These sheets make up the iron core that turns in a small two-pole DC motor.

- Stack: 25 mm long, handled and pressed on its shaft as one block, with no added fasteners.
- Shaft: a knurl 7.1 mm across its crests carries 0.3 Nm.
- Magnets: inner radius 12.8 mm; keep an air gap of 0.5 mm.
- Winding: eight coils of 23 turns of 0.45 mm enamelled wire, to suit an eight-bar commutator, so each slot holds 46 wires inside a 0.2 mm liner. The wire is laid in from outside.
- Flux: up to 0.12 mWb through one tooth of the whole stack, reversing at 112 Hz.
- Needed: 49 a motor, 49 million a year. A plain sheet closes each stack.

Reversing flux calls for thin insulated electrical steel: M400-50A, 0.5 mm thick, blanked in a progressive die.

The radius is 12.3 mm, which leaves the gap asked. Eight teeth with parallel sides, 2.9 mm wide, carry 0.12 mWb over 2.9 x 25 mm, or about 1.65 T, just short of where such steel saturates. The slots between them reach from radius 6.3 to 11.2, with rounded corners. Their mouths are 1.6 mm wide, so the wire drops in easily.

To hold the stack together, the die half-shears four pegs, 1.23 mm across and 0.25 high, and pierces four 1.2 mm holes between them. Each sheet is turned by one slot, so its pegs press into the next one's holes. Pegs and holes sit at radius 5.4, at the feet of the teeth, where the iron is wide.

The bore is 7.01 mm, so the shaft's knurl bites by 0.09 mm.

The model, in CadQuery:

```python
"""Lamination."""

from math import asin, cos, degrees, radians, sin
import cadquery as cq

PRESS = 0.09
SLOTS = 8
LAMINATION_T = 0.5
CORE_R, SLOT_OUT, SLOT_IN, POLE_W, SLOT_MOUTH = 12.3, 11.2, 6.3, 2.9, 1.6
LOCK_R, LOCK_HOLE, LOCK_D, LOCK_H = 5.4, 1.2, 1.23, 0.25  # half-sheared pegs, pressed into the holes of the next lamination, which is turned by one slot
KNURL_D = 7.1
CORE_BORE = KNURL_D - PRESS


def polar(r, angle):
    return r * cos(radians(angle)), r * sin(radians(angle))


def slot():
    """One slot of the core, about +x."""
    # the sides run parallel to the middle of the poles
    x0, y0 = polar(SLOT_IN, 180 / SLOTS - degrees(asin(POLE_W / 2 / SLOT_IN)))
    x1, y1 = polar(SLOT_OUT, 180 / SLOTS - degrees(asin(POLE_W / 2 / SLOT_OUT)))
    mouth = (
        cq.Workplane("XY")
        .center((SLOT_OUT + CORE_R) / 2, 0)
        .rect(CORE_R - SLOT_OUT + 2, SLOT_MOUTH)
        .extrude(LAMINATION_T)
    )
    return (
        cq.Workplane("XY")
        .moveTo(x0, -y0)
        .lineTo(x1, -y1)
        .threePointArc((SLOT_OUT, 0), (x1, y1))
        .lineTo(x0, y0)
        .threePointArc((SLOT_IN, 0), (x0, -y0))
        .close()
        .extrude(LAMINATION_T)
        .edges("|Z")
        .fillet(0.8)
        .union(mouth)
    )


LOCK_PEGS, LOCK_HOLES = ([polar(LOCK_R, (k + 0.5) * 360 / SLOTS) for k in range(first, SLOTS, 2)] for first in (0, 1))


def make_end_lamination():
    """It has no pegs, so that the stack ends flat."""
    core = cq.Workplane("XY").circle(CORE_R).circle(CORE_BORE / 2).extrude(LAMINATION_T)
    cutter = slot()
    for k in range(SLOTS):
        core = core.cut(cutter.rotate((0, 0, 0), (0, 0, 1), k * 360 / SLOTS))
    holes = cq.Workplane("XY").pushPoints(LOCK_HOLES).circle(LOCK_HOLE / 2).extrude(LAMINATION_T)
    return core.cut(holes)


pegs = (
    cq.Workplane("XY")
    .workplane(offset=LAMINATION_T)
    .pushPoints(LOCK_PEGS)
    .circle(LOCK_D / 2)
    .extrude(LOCK_H)
)
recesses = cq.Workplane("XY").pushPoints(LOCK_PEGS).circle(LOCK_D / 2).extrude(LOCK_H)

result = make_end_lamination().union(pegs).cut(recesses)
```
